A low indoor platform carries a wheelchair and rider on a plywood deck, 800 mm wide and 21 mm thick. The deck stands on wheels near its left and right edges and tends to sag between them. This part runs crosswise under the deck and stiffens it.

- Fits against the flat underside, within 760 mm of width.
- May hang at most 60 mm below the deck.
- Carries 375 N at mid-width, half of the chair's and rider's load, without counting on the deck's help.
- Nothing may come through the deck's upper face.
- Dry indoor use.
- Ten a year, with no special tooling.

At ten a year a stock profile is the obvious start. I use 30 × 30 × 3 mm aluminium angle in 6063-T6, sawn to 700 mm. One leg lies flat on the plywood; the other hangs down, where it adds the most stiffness.

Five holes 160 mm apart spread the fixing over 640 mm. Over that span 375 N gives 60 N m. With a section modulus of about 650 mm³ at the middle hole the stress is 92 MPa, well below the alloy's yield. Taking plywood at 8 GPa, the angle adds as much bending stiffness as a 160 mm wide strip of deck.

The holes are 4.5 mm, for 4 mm wood screws, and countersunk from below. They lie 17 mm from the heel, so a screwdriver clears the hanging leg. A 16 mm screw passes 3 mm of metal and ends 13 mm deep in the 21 mm deck.

CAD program (OpenSCAD, mm):

```openscad
// Stiffener, drawn upside down: z = 0 is the face that lies on the deck's underside, and z points down from it.

$fn = 96;

CLEAR_4 = 4.5;
STIFFENER_L = 700;
STIFFENER_LEG = 30;
STIFFENER_T = 3;
STIFFENER_SCREW_PITCH = 160;
STIFFENER_SCREWS = 5;
STIFFENER_SCREW_Y = 17;
STIFFENER_SINK_R = 4;

eps = 0.01;

function row(pitch, count) = [for (k = [0 : count - 1]) (k - (count - 1) / 2) * pitch];

// A through hole with a 90 degree countersink, open at the top of a plate that stands on z = 0.
module countersunk_hole(r, sink_r, depth) {
    sink = sink_r - r;
    translate([0, 0, -eps])
        cylinder(r = r, h = depth + eps);
    translate([0, 0, depth - sink])
        cylinder(r1 = r, r2 = sink_r + eps, h = sink + eps);
}

module angle() {
    leg = STIFFENER_LEG;
    t = STIFFENER_T;
    difference() {
        rotate([90, 0, 90])
            linear_extrude(STIFFENER_L, center = true)
                polygon([[0, 0], [leg, 0], [leg, t], [t, t], [t, leg], [0, leg]]);
        for (x = row(STIFFENER_SCREW_PITCH, STIFFENER_SCREWS))
            translate([x, STIFFENER_SCREW_Y, 0])
                countersunk_hole(CLEAR_4 / 2, STIFFENER_SINK_R, t);
    }
}

angle();
```
